A crawler's leg is an open gear case, and this piece closes its outer side and carries the wheel's outer bearing hub. Two per crawler, 240 a year.

Datum: the input axis, on the case's joint face, z outward. Seen from outside, the line to the wheel's axis runs down to the left, 30 degrees off the vertical, 149.25 mm long. Positions are (along it, away from the crawler's middle).

- Case: from −43 to 45 mm across, and from 40 mm above the datum to 164 mm below it; O-ring groove in its own face; M3 threads at (−15, 41), (36, 41), (122, 41), (160, 41), (−12, −39), (36, −39), (122, −39), (158, −39).
- Two 8 mm gear pins at 46.5 and 97.5 stand 3.5 mm proud. Each pushes sideways with about 740 N.
- Wheel hub, from outside: 37.96 mm spigot, three M3 screws on 45 mm. The wheel's load makes it push with up to 1,350 N.

The pins grip when the cover is taken off for service. Sewage and grit outside.

The pins decide the thickness. They stand 3.5 mm proud and their seats must stay blind, or water gets in. In a 6 mm plate the seats are 4.1 mm deep and leave 1.9 mm of metal. I mill them with a flat bottom, since an 8 mm drill's point is 2.4 mm long and would break through. The pressure on each is about 740 / (8 × 2.6) = 36 MPa, which 6061-T6 bears easily.

I mill the cover from plate. The joint face stays flat, since the O-ring's groove is in the case.

The wheel hub's 38 mm bore goes right through, and its three M3 threads are blind, 4.3 mm deep. Their core holes are 5.3 mm deep and leave 0.7 mm, so I mill them with a flat bottom: a common drill's point is 0.75 mm long, and would break through and let water in. The eight cover screws have their heads sunk 3 mm, flush with the outside.

Because the pins hold the cover when it is lifted, an M3 thread at (58, 39) takes a jacking screw that pushes it off the case. The outer edge has a 2.5 mm chamfer.

The part in CadQuery (millimetres):

```python
"""Mirrored leg cover.

The origin lies on the input axis, 119 mm inside the case's joint face; z points outward and y up.
The cover is built for a leg of the other hand, and mirrored at the end.
"""

import math
import cadquery as cq

PITCH = {2: 0.4, 2.5: 0.45, 3: 0.5, 4: 0.7, 5: 0.8, 6: 1, 7: 1, 8: 1.25, 10: 1, 12: 1, 16: 1.5}
CLEAR = {2: 2.4, 2.5: 2.9, 3: 3.4, 4: 4.5, 5: 5.5, 6: 6.6, 8: 9}  # ISO 273 medium
CAP_HEAD = {2: 3.8, 2.5: 4.5, 3: 5.5, 4: 7, 5: 8.5, 6: 10, 8: 13}  # ISO 4762
LEAD_IN = 0.4
MODULE = 1.5
LEG_ANGLE = 30  # from the vertical
LEG_TEETH = (28, 34, 34, 35)
LEG_STATIONS = [MODULE / 2 * sum(a + b for a, b in zip(LEG_TEETH[:k], LEG_TEETH[1:])) for k in range(4)]
LEG_L = LEG_STATIONS[-1]
LEG_SEAM = 119
LEG_OUT = 125
LEG_CHAMFER = 2.5
LEG_TOE_EDGE, LEG_HEEL_EDGE, LEG_TOP, LEG_HEEL, LEG_TOE, LEG_BOTTOM = 45, -43, 40, -1, -126, -164
LEG_COVER_SCREWS = [(u, 41) for u in (-15, 36, 122, 160)] + [(u, -39) for u in (-12, 36, 122, 158)]
LEG_JACK = (58, 39)  # a screw in this thread lifts the cover off its pins
HUB_SPIGOT = 38
HUB_PCD = 45
HUB_THREAD = 4.3


def polar(r, angle):
    return r * math.cos(math.radians(angle)), r * math.sin(math.radians(angle))


def ring_of(pcd, count, start=0):
    return [polar(pcd / 2, start + 360 * k / count) for k in range(count)]


def seat(d, depth, lead=LEAD_IN):
    """The cutter of an H7 bore with a lead-in, going up from the origin."""
    return (
        cq.Workplane("XZ")
        .polyline([(0, 0), (d / 2 + lead, 0), (d / 2, lead), (d / 2, depth), (0, depth)])
        .close()
        .revolve(360, (0, 0, 0), (0, 1, 0))
    )


def on_leg(down, across=0):
    """A point of the leg from the input axis, before mirroring: away from the crawler's middle, and up."""
    sin, cos = polar(1, 90 - LEG_ANGLE)
    return down * sin + across * cos, across * sin - down * cos


def leg_outline():
    """The corners (u, v, radius) of the leg."""
    sin, cos = polar(1, 90 - LEG_ANGLE)
    on_edge = lambda across, up: ((across - up * sin) / cos, up)
    heel, toe = on_edge(LEG_HEEL_EDGE, LEG_HEEL), on_edge(LEG_TOE_EDGE, LEG_TOE)
    return [
        (*on_edge(LEG_TOE_EDGE, LEG_TOP), 4),
        (heel[0] + LEG_TOP - LEG_HEEL, LEG_TOP, 30),
        (*heel, 4),
        (*on_edge(LEG_HEEL_EDGE, LEG_BOTTOM), 4),
        (toe[0] + LEG_BOTTOM - LEG_TOE, LEG_BOTTOM, 30),
        (*toe, 4),
    ]


def hub_screws():
    return [(on_leg(LEG_L)[0] + u, on_leg(LEG_L)[1] + v) for u, v in ring_of(HUB_PCD, 3, 90)]


def make_leg_cover():
    corners = leg_outline()
    cover = (
        cq.Workplane("XY", origin=(0, 0, LEG_SEAM))
        .polyline([(u, v) for u, v, _ in corners])
        .close()
        .extrude(LEG_OUT - LEG_SEAM)
    )
    for u, v, radius in corners:
        corner = cq.selectors.NearestToPointSelector((u, v, (LEG_SEAM + LEG_OUT) / 2))
        cover = cover.edges(corner).fillet(radius)
    cover = cover.faces(">Z").edges().chamfer(LEG_CHAMFER)

    for u in LEG_STATIONS[1:3]:
        cover = cover.cut(seat(8, 4.1).translate((*on_leg(u), LEG_SEAM)))
    spigot = seat(HUB_SPIGOT, LEG_OUT - LEG_SEAM).rotate((0, 0, 0), (1, 0, 0), 180)
    cover = cover.cut(spigot.translate((*on_leg(LEG_L), LEG_OUT)))

    return (
        cover.copyWorkplane(cq.Workplane("XY", origin=(0, 0, LEG_OUT)))
        # blind threads, with their core holes two pitches deeper
        .pushPoints(hub_screws())
        .cboreHole(3 - PITCH[3], 3, HUB_THREAD, HUB_THREAD + 2 * PITCH[3])
        .pushPoints([on_leg(*p) for p in LEG_COVER_SCREWS])
        .cboreHole(CLEAR[3], CAP_HEAD[3] + 0.5, 3)
        .pushPoints([on_leg(*LEG_JACK)])
        .hole(3)
    )


result = make_leg_cover().mirror("YZ")
```
